Under a robot vacuum sit two metal faces through which it charges at 19 V and 0.6 A. Please design one; it's the same piece on both sides, 600,000 a year.

It goes on the outside of a 2.5 mm plastic floor. Centred on your part, the floor has two slots, each 5.3 mm long and 1.2 wide, with their middles 8.8 mm to either side. A lead must be soldered to it on the inside. From the dock a sprung contact with a rounded crest, 8 mm wide, rises to 0.1 mm below the floor's underside when free. It should be pushed down by about 0.3 mm. The robot may stop 3.5 mm off to either side, in the direction in which the slots lie apart, and several millimetres short or long. The face is scraped at every docking, gets damp from mopping, and mustn't catch on door strips.

The contact's crest fixes the thickness. It stands 0.1 mm below the floor, so a sheet of 0.4 mm pushes it down by 0.3 mm.

The face is 15 x 15 mm. With an 8 mm contact that leaves 3.5 mm to each side, just the stated error, and 7.5 mm either way along the travel.

I stamp it from brass, which bends and solders easily, and plate it with nickel against wear and tarnish. Two tabs, 5 mm wide, go up through the slots and are folded down on the floor's inner side, so it needs no screw or glue. The bends have an inner radius of one thickness. They begin 0.7 mm outside the face's edges, which keeps the face flat. One tab takes the lead: 5 x 0.4 mm of brass is ample for 0.6 A. Solder the lead on before that tab is folded, to its last 2 mm and on the side away from the other tab, with a metal clamp between joint and floor to draw off the heat. Once folded, the tab lies on the plastic, and would melt into it and work loose. The outside edges stay low and the corners are rounded, so little can catch.

The part in build123d (millimetres):

```python
"""Charging pad. Its two tabs go up through the floor, and are folded down on it."""

import math
from build123d import *

WALL = 2.5
DRAFT = 1
PAD = (15, 18)
PAD_T = 0.4
PAD_TAB = (5, 4)


def sketch(*path):
    """A closed outline: (x, y) is a corner, (x, y, r) a rounded one, ((x, y), (x, y)) an arc through the first point to the second."""
    is_arc = lambda p: isinstance(p[0], tuple)
    ends = [p[1] if is_arc(p) else p[:2] for p in path]
    edges = [Edge.make_three_point_arc(a, p[0], b) if is_arc(p) else Edge.make_line(a, b) for a, b, p in zip(ends[-1:] + ends, ends, path)]
    face = Face(Wire(edges))
    for x, y, r in (p for p in path if len(p) == 3 and p[2] > 0):
        face = face.fillet_2d(r, [face.vertices().sort_by_distance((x, y, 0))[0]])
    return face if face.normal_at().Z > 0 else Face(Wire([e.reversed() for e in face.outer_wire().order_edges()[::-1]]))


def rect(x0, x1, y0, y1, r=0, grow=0):
    (x0, x1), (y0, y1), r = sorted((x0, x1)), sorted((y0, y1)), r and r + grow
    return sketch((x0 - grow, y0 - grow, r), (x1 + grow, y0 - grow, r), (x1 + grow, y1 + grow, r), (x0 - grow, y1 + grow, r))


def oblong(x, y, length, width, r=0, grow=0):
    return rect(x - length / 2, x + length / 2, y - width / 2, y + width / 2, r, grow)


def prism(face, z0, z1, draft=DRAFT, on=Plane.XY):
    """The sketch, lying at z0, drawn out to z1 and narrowing on its way."""
    if z1 < z0:
        upright = prism(face, -z0, -z1, draft)
        return upright.mirror(Plane.XY).moved(on.location)
    solid = Solid.extrude(face, (0, 0, z1 - z0))
    if draft:
        solid = solid.draft([f for f in solid.faces() if abs(f.normal_at().Z) < 0.5], Plane.XY, draft)
    return solid.moved(on.location * Pos(0, 0, z0))


def pad(faces, z0, z1, draft=DRAFT, on=Plane.XY, mode=Mode.ADD):
    add([prism(face, z0, z1, draft, on) for face in (faces if isinstance(faces, list) else [faces])], mode=mode)


PAD_H = WALL + 2 * PAD_T
PAD_BLANK_H = PAD_H + PAD_TAB[1] - 4 * PAD_T + 0.75 * math.pi * PAD_T  # a tab before it is folded
folded = True

half, t, tip = PAD[1] / 2, PAD_T, PAD[1] / 2 - PAD_TAB[1]
tab = [(half, PAD_H, 2 * t), (tip, PAD_H), (tip, PAD_H - t), (half - t, PAD_H - t, t)] if folded else [(half, PAD_BLANK_H), (half - t, PAD_BLANK_H)]
side = [(half, 0, 2 * t), *tab, (half - t, t, t)]
channel = sketch(*side, *[(-p[0], *p[1:]) for p in side[::-1]])
with BuildPart() as part:
    pad(channel, -PAD_TAB[0] / 2, PAD_TAB[0] / 2, 0, Plane.YZ)
    pad(oblong(0, 0, PAD[0], PAD[1] - 3, 1), 0, PAD_T, 0)

result = part.part
```
